The head of a heat press is a steel arm under a plastic shroud that is open below. Mains wiring runs inside. Close the rear part of that opening against fingers.

Positions are from the column's axis, x forward, y to the sides; the closing plane is 304 mm above the bench.

- Shroud inside: rear wall at x = -70 between y = ±51, slanting to the side walls at x = -46, y = ±81.
- A round sleeve, 92 mm in diameter, stands on the axis.
- The arm is 102 mm wide, from x = -8 forward, and is steel that can be welded to.
- A cross shaft, 20 mm in diameter, lies at x = 386. On the near side a clip on it turns within 14 mm radius; on the far side a stop dog sweeps 45 mm.
- The dog fills y = 51 to 66 and its clip ends at y = 68. It is slid on from the far side once the arm is welded and coated. It meets a 12 mm stop pin that stands out of the arm at x = 354, as far as y = 67.
- The shroud must lift off without catching and grows when warm.
- 2,000 a year.

One flat plate can go round the sleeve and along both sides of the arm, so I make a single U. It is laser cut from 2 mm S235, welded to the arm and powder coated with it. Fixed to the arm, it stays in place when the shroud comes off.

The outline keeps at least 3 mm from the shroud: its rear edge is at x = -67 and its sides at y = ±78. That lets the plastic move and lift freely, and is still too narrow for a finger. The outer corners are rounded to 4 mm.

Inside, the cut-out leaves 1 mm round the sleeve and 0.2 mm beside the arm, close enough for welding.

The two legs end differently. The near one runs to x = 371, 1 mm short of the turning clip. The far one stops at x = 338, 3 mm outside the dog's sweep.

On the far side the plate alone does not keep fingers out. Between dog and shroud it leaves a hole 15 mm wide and 38 mm long, up to the shaft, and a finger counts as 12 mm. So a tongue of 2 mm steel covers y = 70 to 78 as far as x = 371; the gaps left round the dog and its pin are then under 11 mm. Welded on, the tongue would bar the dog's way onto the shaft, so I ask for it as a part with its own drawing, cut and coated like the plate, with a foot 25 mm wide and 30 mm long. Two M4 x 6 screws hold the foot on top of the far leg, flush with its outer edge, once the dog and its clip are on. The foot ends 2 mm from the arm, so along it the leg is welded from below only. Their holes lie at x = 313 and 333, y = 65.5: 4.5 mm in the foot, and in the leg cut to 3.3 mm and tapped after coating. The model below is the plate with its two holes; the press needs both pieces to keep fingers out.

CAD program (CadQuery, mm):

```python
"""Rear guard, without the tongue that is screwed onto it. z = 0 is its underside, 304 mm above the bench."""

import cadquery as cq

PRESS_X = 386  # column to the middle of the platens
SLEEVE_D = 92
ARM_T = 5
ARM_L = 500
ARM_LAP = 8
ARM_Y = SLEEVE_D / 2 + ARM_T
GUARD_T = 2
GUARD_Y = 78
GUARD_END_Y = 49
REAR_GUARD_X = (-67, -44)
GUARD_GAPS = ((-15, 15), (-48, 35))
TONGUE_FOOT = (30, 25)  # lies on the end of the far leg
TONGUE_SCREW_PITCH = 20
M4_TAP = 3.3


def guard_outline(end, flank, side):
    """The plate before its cut-out, 3 mm inside the shroud, from the rear to the shaft. Side 0 takes the gaps behind the shaft; those ahead of it are not used here. Its origin lies on the column's axis."""
    near, far = (PRESS_X + gap[side] for gap in GUARD_GAPS)
    points = [(end, -GUARD_END_Y), (flank, -GUARD_Y), (near, -GUARD_Y), (near, 0), (far, 0), (far, GUARD_Y), (flank, GUARD_Y), (end, GUARD_END_Y)]
    return (
        cq.Sketch()
        .polygon(points + points[:1])
        .vertices()
        .filter(lambda v: abs(v.Center().y) > 1)
        .fillet(4)
        .reset()
    )


foot_x, foot_y = PRESS_X + GUARD_GAPS[1][0] - TONGUE_FOOT[0] / 2, GUARD_Y - TONGUE_FOOT[1] / 2  # the foot's middle
tongue_screws = [(foot_x + side * TONGUE_SCREW_PITCH / 2, foot_y) for side in (-1, 1)]

guard = (
    cq.Workplane("XY")
    .placeSketch(guard_outline(*REAR_GUARD_X, 0))
    .extrude(GUARD_T)
    .moveTo(0, 0)
    .circle(SLEEVE_D / 2 + 1)
    .cutBlind(GUARD_T)
    .moveTo(-ARM_LAP, -ARM_Y - 0.2)
    .rect(ARM_L, 2 * ARM_Y + 0.4, centered=False)
    .cutBlind(GUARD_T)
    .pushPoints(tongue_screws)
    .circle(M4_TAP / 2)
    .cutBlind(GUARD_T)
)

result = guard
```
